- Lines the grooves in which two glass panes slide by hand, so that glass never runs on metal.
- Groove: in an aluminium track, 7.6 mm wide, 8 mm deep and 1,358 mm long, open at both ends. Two grooves lie below the panes and two above.
- Panes: toughened glass 5 mm thick with polished edges. The heavier is 726 mm wide and weighs about 10 kg with its fittings; it stands on the groove's floor.
- The upper edge of a pane must stay at least 4 mm deep in its groove, with 2 mm of headroom above it.
- The part must not creep along the groove as panes move.
- Clean air at 20 °C. 48 a year.

The space between glass and groove is 2.6 mm in width, shared by two walls and the play. A U-shaped channel of rigid PVC with 1 mm walls leaves a slot of 5.6 mm, so the pane has 0.3 mm free at each side: it slides without rattling much.

The floor is 1 mm thick too. That leaves 7 mm of depth; with 2 mm of headroom the upper edge still stands 5 mm deep.

The heavier pane puts about 100 N on 726 × 5 mm of floor, less than 0.03 MPa, so plain PVC will do and costlier glide plastics aren't needed.

The section is a simple channel, cut to the track's 1,358 mm. Its outside fills the groove and ends flush with the track. It is bonded in, which keeps it from creeping.

CAD program (build123d, mm):

```python
"""Glide channel."""

from build123d import *

WIDTH = 1520
POST = 80
GLASS_T = 5
TRACK_GROOVE = 8
TRACK_L = WIDTH - 2 * POST - 2
GLIDE_T = 1
GLIDE_SLOT = GLASS_T + 0.6


def glide_section():
    with BuildSketch() as section:
        Rectangle(GLIDE_SLOT + 2 * GLIDE_T, TRACK_GROOVE, align=(Align.CENTER, Align.MIN))
        with Locations((0, GLIDE_T)):
            Rectangle(GLIDE_SLOT, TRACK_GROOVE, align=(Align.CENTER, Align.MIN), mode=Mode.SUBTRACT)
    return section.sketch


with BuildPart() as channel:
    extrude(glide_section(), TRACK_L)

result = channel.part
```
